This plate joins a robot's waist reducer to its pedestal. Datum: waist axis and the plate's top face.

Above, the reducer's output has a 130 mm pilot, 4 deep, eight M10 threads on a 100 circle, the first at 22.5°, and an 8 mm locating pin at (50, 0). Below, the pedestal's 310 mm square top has four M12 threads on a 245 square, two 12 mm dowels at (0, ±122.5), a 120 mm hole in the middle and a 13.5 mm hole under the stop post. A fixed cable tube stands on the axis: its flange, 60 x 3.9, lies under the reducer, and a plastic liner with a rim 43 x 6 hangs below it and must not drop out. Twisting cables, 25 mm across, leave downward. Grease drains from the reducer at (-48, 0).

A 25 mm stop post, 32 deep in the plate at radius 119 and 120°, takes 11 kN, 51 above the top face, and must be replaceable. To set the waist's zero, an 8 mm pin comes down through the turret into the plate at radius 119 and 80°. The reducer passes 470 N m of torque and 1.1 kN m of overturning. 300 a year.

The stop post sets the thickness. With 11 kN at 51 mm above a seat 25 wide and 32 long, the edge pressure is about 186 MPa. S235 bears that, and a 35 mm plate leaves room for the seat. Once the turret is lifted off, an 11 mm hole from below lets a drift push out a bent post.

The blank is flame-cut from 40 mm plate and milled all over, since reducer and pedestal both need flat, parallel faces. It is 300 mm square. The M10 heads sink 12 mm into the underside, clear of the pedestal, with 19 mm left under them.

The centre is stepped: 130 for the reducer, 60 for the tube's flange and 44 for the liner's rim. A ledge 2 mm thick with a 41 bore then holds the liner in with 0.5 mm of play. Below it the way opens to 64, with chamfered edges, so the cables don't rub on steel. An M8 drain thread comes out underneath, and a recess round its upper end takes an O-ring.

CAD program (CadQuery, mm):

```python
"""Mounting plate. Z = 0 is its underside, on the waist axis; the top face is at Z = 35."""

from math import cos, radians, sin
import cadquery as cq

CLEAR = {10: 11, 12: 13.5}
LEAD_IN = 0.5
EDGE_BREAK = 0.3


def polar(r, angle):
    return r * cos(radians(angle)), r * sin(radians(angle))


def ring(d, count, start=0):
    return [polar(d / 2, start + 360 * k / count) for k in range(count)]


def corners(length, width):
    return [(i * length / 2, j * width / 2) for i, j in ((-1, -1), (1, -1), (1, 1), (-1, 1))]


WAIST_RV_OUTPUT = 130
WAIST_BOLTS = ring(100, 8, 22.5)
HUB_DOWEL = (8, 16)
WAIST_DOWEL_AT = (50, 0)
DRAIN_AT = (-48, 0)
DRAIN_RING = 10
CORD = 2
GROOVE_DEPTH = 1.6
WAIST_PIN_SPIGOT, WAIST_PIN_SEAT = 25, 32
ZERO_PIN = 8
WAIST_ZERO = (119, 80)
MOUNT_W = 300
MOUNT_T = 35
PLATE_R = 25
PLATE_BOLTS, PLATE_DOWELS = corners(245, 245), [(0, -122.5), (0, 122.5)]
TUBE_FLANGE = 60
TUBE_FLANGE_T = 4
REGISTER = 4
LINER_RIM = (43, 6)
STOP_R = 119
STOP_ANGLE = 120
LEDGE_BORE, LEDGE_T, LINER_PLAY, CABLE_RELIEF = 41, 2, 0.5, 64  # a ledge holds the lower liner in; below it the way opens, clear of the twisting cables
LEDGE_DEPTH = REGISTER + TUBE_FLANGE_T + LINER_RIM[1] + LINER_PLAY


def turned(*points):
    """A round piece from its half section (radius, z)."""
    return cq.Workplane("XZ").polyline(points).close().revolve(360, (0, 0, 0), (0, 1, 0))


def reamed(d, depth):
    """The cutter of a reamed hole, down from the origin: the drill leaves room under the reamer."""
    pilot, deep = (d - 0.2) / 2, depth + 2
    return turned((0, 0), (d / 2, 0), (d / 2, -depth), (pilot, -depth), (pilot, -deep), (0, -deep - 0.6 * pilot))


plate = (
    cq.Workplane("XY")
    .box(MOUNT_W, MOUNT_W, MOUNT_T, centered=(True, True, False))
    .edges("|Z").fillet(PLATE_R)
    .faces("<Z or >Z").edges().chamfer(EDGE_BREAK)
)

# The middle bore, from the underside up: cable way, ledge, liner rim, tube flange, reducer
ledge_top = MOUNT_T - LEDGE_DEPTH
ledge_bottom = ledge_top - LEDGE_T
register_z = MOUNT_T - REGISTER
flange_z = register_z - TUBE_FLANGE_T
relief_r, ledge_r = CABLE_RELIEF / 2, LEDGE_BORE / 2
liner_r, flange_r, output_r = LINER_RIM[0] / 2 + LINER_PLAY, TUBE_FLANGE / 2, WAIST_RV_OUTPUT / 2
plate = plate.cut(turned(
    (0, 0),
    (relief_r + LEAD_IN, 0), (relief_r, LEAD_IN), (relief_r, ledge_bottom),
    (ledge_r + LEAD_IN, ledge_bottom), (ledge_r, ledge_bottom + LEAD_IN), (ledge_r, ledge_top),
    (liner_r, ledge_top), (liner_r, flange_z),
    (flange_r, flange_z), (flange_r, register_z - LEAD_IN), (flange_r + LEAD_IN, register_z),
    (output_r, register_z), (output_r, MOUNT_T - LEAD_IN), (output_r + LEAD_IN, MOUNT_T),
    (0, MOUNT_T),
))

# Plate bolts, and the stop post's hole
stop_at = polar(STOP_R, STOP_ANGLE)
plate = (
    plate.faces(">Z").workplane(origin=(0, 0, 0))
    .pushPoints(PLATE_BOLTS).hole(CLEAR[12])
    .faces(">Z").workplane(origin=(0, 0, 0))
    .pushPoints([stop_at])
    .cskHole(WAIST_PIN_SPIGOT, WAIST_PIN_SPIGOT + 2 * LEAD_IN, 90, depth=WAIST_PIN_SEAT + 0.5)
    .faces(">Z").workplane(origin=(0, 0, 0))
    .pushPoints([stop_at]).hole(CLEAR[10])  # to drive a bent post out
)

# Grease out, reached from below through the pedestal's middle hole
plate = (
    plate.faces(">Z").workplane(offset=-REGISTER, origin=(0, 0, 0))
    .pushPoints([DRAIN_AT]).cboreHole(8, DRAIN_RING + 2 * CORD, GROOVE_DEPTH)
)

# Carrier screws, from below
plate = (
    plate.faces("<Z").workplane(origin=(0, 0, 0))
    .pushPoints(WAIST_BOLTS).cboreHole(CLEAR[10], 18, 12)
)

# Dowels and the zero pin
plate_dowel = reamed(12, 12).rotate((0, 0, 0), (1, 0, 0), 180)
for x, y in PLATE_DOWELS:
    plate = plate.cut(plate_dowel.translate((x, y, 0)))
plate = plate.cut(reamed(HUB_DOWEL[0], HUB_DOWEL[1] / 2 + 1).translate((*WAIST_DOWEL_AT, register_z)))
plate = plate.cut(reamed(ZERO_PIN, 12).translate((*polar(*WAIST_ZERO), MOUNT_T)))

result = plate
```
